The brush roller of a robot vacuum lifts out for cleaning. This last gear of its drive stays in the case and takes the roller's end. Along the axis, z is 0 at the gear side of the ball bearing and positive away from the roller.

- Bearing 6800, 10 mm bore, z -5 to 0; the gear is held by its inner ring.
- Driving gear: acetal, module 0.8, 30 teeth, shift -0.15, face z 0.4 to 4.5, at 20.8 mm centres.
- Case wall at radius 9.9. The cover has a thrust boss at z 4.7 and a 4.2 mm hole to z 8.9.
- Roller: a 5 mm square, corners 0.6, from its disc at z -6.8 to z -2.2, with a 0.8 mm fillet at the disc. The user pushes it in by hand, unseen.
- 0.05 N·m at 1,350 rpm; 0.22 N·m in a jam.
- 50,000 a year.

One piece has to be gear, shaft and coupling, and moulding gives all three at once. PA6 is tough in the socket and runs well against the acetal driver.

The centres give 22 teeth, with a shift of +0.15. In a jam they carry 220 / 8.8 = 25 N. The teeth sit between two supports: a 10.08 mm journal pressed into the bearing, up to a 12 mm shoulder, and a 4 mm stub that runs in the cover.

The journal reaches z -6.4, just short of the roller's disc, so the square engages over 3.8 mm behind the mouth's bevel. The socket is 5.4 mm across, 0.2 mm of play a side, and leaves about 1.4 mm of wall at its corners. Its mouth opens to 6.2 mm at 45 degrees, which guides the unseen square in and clears its fillet.

A ring recess cores the web to 1.8 mm. The gate sits on the end of the stub, where the hole is deeper than the stub is long.

CAD program (CadQuery, mm):

```python
"""Socket gear. Takes the roller's square end; the brief's z = 0, the bearing's gear side, lies here at z = 1.8"""

import math
import cadquery as cq

DRAFT = 1
DEEP = 0.6
PLAY = 0.2
GRIP = 0.08
ROLLER_SQUARE = 5
CARRIER_WALL = 1.8
ROLLER_SECOND = (0.8, 14, 30, 22)
IDLER_SHIFT = 0.15
ROLLER_LAYER_IN = (2.2, 6.3)
GEAR_CASE_W = 10


def polar(radius, angle):
    return radius * math.cos(math.radians(angle)), radius * math.sin(math.radians(angle))


def level(z):
    return cq.Workplane("XY", origin=(0, 0, z))


def disc(diameter, start, end, draft=0):
    return level(start).circle(diameter / 2).extrude(end - start, taper=draft)


def square(side, radius, start, end, draft):
    outline = cq.Sketch().rect(side, side).vertices().fillet(radius)
    return level(start).placeSketch(outline).extrude(end - start, taper=draft)


def teeth(module, count, shift, start_z, end_z):
    """An involute spur gear, 20 degrees, with a tooth on +x, thinned for backlash."""
    pitch, pressure = module * count / 2, math.radians(20)
    base, tip, root = pitch * math.cos(pressure), pitch + module * (1 + shift), pitch - module * (1.25 - shift)
    start = max(base, root)

    def half_tooth(radius):
        roll = math.acos(base / radius)
        at_pitch = (math.pi / 2 + 2 * shift * math.tan(pressure) - 0.12) / count
        return math.degrees(at_pitch + math.tan(pressure) - pressure - math.tan(roll) + roll)

    middle = (start + tip) / 2
    outline = level(start_z)
    for k in range(count):
        angle = 360 * k / count
        foot = polar(root, angle - half_tooth(start))
        outline = outline.lineTo(*foot) if k else outline.moveTo(*foot)
        if root < base:
            outline = outline.lineTo(*polar(start, angle - half_tooth(start)))
        outline = (
            outline.threePointArc(polar(middle, angle - half_tooth(middle)), polar(tip, angle - half_tooth(tip)))
            .lineTo(*polar(tip, angle + half_tooth(tip)))
            .threePointArc(polar(middle, angle + half_tooth(middle)), polar(start, angle + half_tooth(start)))
        )
        if root < base:
            outline = outline.lineTo(*polar(root, angle + half_tooth(start)))
    return outline.close().extrude(end_z - start_z)


low, high = ROLLER_LAYER_IN
half = ROLLER_SQUARE / 2 + PLAY

# the groove narrows with depth, so its inner wall widens
groove = disc(13.4, high, low + 1.8, DRAFT).cut(disc(7.4, high, low + 1.8, -DRAFT))

result = (
    teeth(ROLLER_SECOND[0], ROLLER_SECOND[3], IDLER_SHIFT, low, high)
    .cut(groove)
    .union(disc(12, low, CARRIER_WALL))
    .union(disc(10 + GRIP, CARRIER_WALL, -4.6))
    .union(disc(4, high, GEAR_CASE_W))
    .cut(square(2 * half, 0.4, -4.6, low + 1, DEEP))
    .cut(square(2 * (half + 0.4), 0.8, -4.6, -4.1, 45))  # leads the square in, and clears its root
)
```
